A steel dust strip, 48 mm wide and 0.1 mm thick, runs through a slider's carriage. Something has to carry it down from its high point to the level where a sprung pad lays it flat. That is your part, one at each end of the carriage.

Datum: an M3 thread in a flat seat, with y pointing out of the carriage. The seat is 36 mm wide and runs from a wall at y -7 to the carriage's end at y +9. The strip's underside is 9.5 mm above the seat at y -13. It must curve down with no less than 60 mm radius to a 15° slope. The pad, at y +27, holds it 4 mm above seat level.

The strip slides at up to 533 mm/s with about 1 N, dry, with some dust. We build 4,000 a year.

The load is tiny, but the strip rubs here all its life, so the material is acetal, which runs dry on steel. It is moulded, parted at the foot.

Four narrow runners touch the strip instead of a full surface. Dust falls between them, and the walls stay thin enough to mould: 1.8 mm at the root, with 1° of draft. That root is 90% of the 2 mm foot, where 60% or less would avoid sink marks, so the foot's underside will show a shallow one below each runner. They lie hidden against the seat, and the foot bears on the face around them. The runners' tops follow one cylinder of 59.92 mm radius, just inside the strip's own curve. They fall from about 9.1 mm above the seat to 6.3 mm. Past y +2.5 the strip is on its straight slope and the runners drop away beneath it, so no edge scrapes it.

The foot is 32 x 14 x 2 mm and lies along the seat's wall, which keeps it from turning on its single M3 screw. The middle runners are 12 mm apart, so the screw's head and a driver fit between them.

The part in CadQuery (millimetres):

```python
"""Strip guide. Four runners that lift the strip. It stands on z = 0, with its screw at the origin and the carriage's middle toward -y."""

import cadquery as cq

BODY_HEIGHT = 60
CLEAR = {2: 2.2, 3: 3.4, 4: 4.5}  # ISO 273 medium; fine for M2
ROOT_FILLET = 0.5  # in the inside corners of mouldings
SLIP = 0.03
WING_TOP = 64.8
WING_LENGTH = 48
GUIDE_SEAT_Y = 56
GUIDE_SCREW_Z = 31
OUTER_DRAFT = 1
STRIP_THICK = 0.1
STRIP_LIFT = 5.5
STRIP_CREST = 18
STRIP_R = 60
GUIDE_WIDTH, GUIDE_LENGTH, GUIDE_FOOT, RUNNER_WIDTH, RUNNER_X = 32, 14, 2, 1.8, (-14, -6, 6, 14)

start = WING_LENGTH / 2 - GUIDE_SCREW_Z
middle = start + GUIDE_LENGTH / 2
radius = STRIP_R - STRIP_THICK / 2 - SLIP
centre = (0, STRIP_CREST - GUIDE_SCREW_Z, BODY_HEIGHT + STRIP_LIFT + STRIP_THICK / 2 - STRIP_R - GUIDE_SEAT_Y)

foot = (
    cq.Workplane("XY", origin=(0, middle, 0))
    .placeSketch(cq.Sketch().rect(GUIDE_WIDTH, GUIDE_LENGTH).vertices().fillet(1))
    .extrude(GUIDE_FOOT, taper=OUTER_DRAFT)
)

runner = (
    cq.Workplane("XY", origin=(0, middle, GUIDE_FOOT))
    .placeSketch(cq.Sketch().rect(RUNNER_WIDTH, GUIDE_LENGTH - 3 * ROOT_FILLET).vertices().fillet(0.7))
    .extrude(WING_TOP - GUIDE_SEAT_Y, taper=OUTER_DRAFT)
)

guide = foot
for x in RUNNER_X:
    guide = guide.union(runner.translate((x, 0, 0)))

# the roots of the runners, inside the outline of the foot
inside_x, inside_y = GUIDE_WIDTH / 2 - ROOT_FILLET, GUIDE_LENGTH / 2 - ROOT_FILLET
guide = guide.edges(
    cq.selectors.BoxSelector(
        (-inside_x, middle - inside_y, GUIDE_FOOT - SLIP),
        (inside_x, middle + inside_y, GUIDE_FOOT + SLIP),
        boundingbox=True,
    )
).fillet(ROOT_FILLET)

strip = cq.Workplane("YZ", origin=centre).circle(radius).extrude(GUIDE_WIDTH, both=True)
screw_hole = cq.Workplane("XY").circle(CLEAR[3] / 2).extrude(WING_TOP - GUIDE_SEAT_Y, both=True)

result = guide.intersect(strip).cut(screw_hole)
```
